- Top edge member in the middle of a walking robot's side. It joins wall and lid, and carries half of a roof load.
- Datum: the member's middle, at the corner where the wall's inner face meets the lid's underside.
- Outside corners are 194.1 mm apart. At both ends the next member turns inward by 40.2°.
- Wall: 1.2 mm sheet, M4 screws at 0 and ±84 mm, 10 mm below the lid.
- Lid: 1.5 mm sheet, M4 screws at ±72 mm, 10 mm in from the wall.
- Load: 64 N downward at mid-span. The edge as a whole spans 508 mm between posts.
- Dry outdoor use; two a year.

Two sheets meet here at a right angle and both need threads, so a 20 x 20 x 4 mm angle does the job without brackets. The screws fall halfway across each leg, and 4 mm gives M4 more than five turns of thread.

Strength is no problem: 64 N x 508 mm / 4 = 8.1 N m, over a section modulus of 0.37 cm³, is about 22 MPa.

I choose 6063-T6 angle, sawn and welded to its neighbours. Both ends are mitred by 20.1°, half of the turn, so the bar is 194.1 mm long at the wall and about 179.5 mm at its inner edge. The holes are drilled and tapped after welding, because the heat would pull finished holes away from the sheets' pattern.

CAD program (build123d, mm):

```python
"""Rim middle. An angle with its heel on x: y runs down the wall and z in under the lid. Both ends are mitred alike, so the same part serves either side."""

from collections import namedtuple
from math import atan2, degrees, hypot, radians, tan
from build123d import *

END_W = 205
MID_W = 450
STRAIGHT, TAPER = 195, 145  # sections of the plan, along the body
LENGTH = 3 * STRAIGHT + 2 * TAPER
SKIN = 1.2
RIM, RIM_WALL = 20, 4  # angle round the top
WALL_SCREWS_TOP = (-84, 0, 84)
LID_SCREWS = (-72, 72)  # from the bar's middle
ANGLE = degrees(atan2((MID_W - END_W) / 2, TAPER))  # of the tapers
SKEW = SKIN * tan(radians(ANGLE / 2))
PLAN = [(MID_W / 2, STRAIGHT / 2), (END_W / 2, STRAIGHT / 2 + TAPER), (END_W / 2, LENGTH / 2)]  # a quarter, outside
INSIDE = [(x - SKIN, y - less) for (x, y), less in zip(PLAN, (SKEW, SKEW, SKIN))]
FACETS = {"middle": ((INSIDE[0][0], -INSIDE[0][1]), INSIDE[0]), "taper": INSIDE[:2], "side": INSIDE[1:]}
LEAD_IN = 0.5
PITCH = {3: 0.5, 4: 0.7, 5: 0.8, 6: 1.0, 8: 1.25}
CLEARANCE = {3: 3.4, 4: 4.5, 5: 5.5, 6: 6.6, 8: 9}
SUNK = 2.24  # ISO 10642 head over the thread's diameter
FACING = {"+Z": Rot(0, 0, 0), "-Z": Rot(180, 0, 0), "+X": Rot(0, 90, 0), "-X": Rot(0, -90, 0), "+Y": Rot(-90, 0, 0), "-Y": Rot(90, 0, 0)}


def at(x, y, z, facing="+Z"):
    """A place whose own z points the way named."""
    return Pos(x, y, z) * FACING[facing]


def facet_length(kind):
    (x0, y0), (x1, y1) = FACETS[kind]
    return hypot(x1 - x0, y1 - y0)


Holes = namedtuple("Holes", "kind places d depth blind head pitch", defaults=(False, None, None))
POINT = tan(radians(20)) / 2  # height of a 140 degree drill point over its diameter


def tapped(places, d, depth, blind=True, pitch=None):
    return Holes("tapped", places, d, depth, blind, None, pitch or PITCH[d])


def pilot_of(row):
    """Diameter and full depth of the drill that goes first."""
    if row.kind == "tapped":
        return round(row.d - row.pitch, 2), row.depth + 2 * row.pitch * row.blind
    if row.kind == "reamed":
        return round(row.d - 0.2, 1), row.depth + 0.6 * row.blind
    return row.d, row.depth


def mouth_of(row):
    """Diameter of the 90 degree chamfer or countersink, if there is one."""
    if isinstance(row.head, (int, float)):
        return row.head
    if row.head == "sunk":
        return SUNK * next(d for d in CLEARANCE if CLEARANCE[d] == row.d)
    return row.d + 2 * LEAD_IN if row.kind in ("bored", "reamed", "lead-in") and row.head != "plain" else None


def cut_holes(table):
    """Cuts a table of holes from the part that is being built."""
    for row in table:
        r, (pilot, deep), mouth = row.d / 2, pilot_of(row), mouth_of(row)
        if mouth:
            side = [(mouth / 2, 0), (r, r - mouth / 2)]
        elif isinstance(row.head, tuple):
            side = [(row.head[0] / 2, 0), (row.head[0] / 2, -row.head[1]), (r, -row.head[1])]
        else:
            side = [(r, 0)]
        side.append((r, -row.depth))
        if deep > row.depth:
            side += [(pilot / 2, -row.depth), (pilot / 2, -deep)]
        outline = [(0, 0), *side, (0, -deep - POINT * pilot * row.blind)]
        cutter = Solid.revolve(Face(Wire.make_polygon([(x, 0, z) for x, z in outline])), 360, Axis.Z)
        with Locations(*row.places):
            add(cutter, mode=Mode.SUBTRACT)


MITRES = {"middle": (1, 1), "taper": (1, -1), "side": (-1, 0)}


def bar_end(kind, which, depth):
    """Where a bar ends (which: 0 or 1), so far in from its outer face."""
    mitre = MITRES[kind][which]
    return (2 * which - 1) * (facet_length(kind) / 2 - mitre * depth * tan(radians(ANGLE / 2)))


def bar_plan(kind, width, hand=1, inward=-1):
    return Face(Wire.make_polygon([(hand * bar_end(kind, which, depth), 0, inward * depth) for which, depth in ((0, 0), (1, 0), (1, width), (0, width))]))


def rim_holes(kind):
    return [tapped([at(u, RIM / 2, 0, "-Z") for u in WALL_SCREWS_TOP] + [at(u, 0, RIM / 2, "-Y") for u in LID_SCREWS], 4, RIM_WALL, blind=False)]


kind = "middle"
hand = 1

with BuildPart() as angle:
    extrude(bar_plan(kind, RIM, hand, 1), amount=RIM, dir=(0, 1, 0))
    with Locations((0, RIM_WALL, RIM_WALL)):
        Box(LENGTH, RIM, RIM, align=(Align.CENTER, Align.MIN, Align.MIN), mode=Mode.SUBTRACT)
    cut_holes(rim_holes(kind))

result = angle.part
```
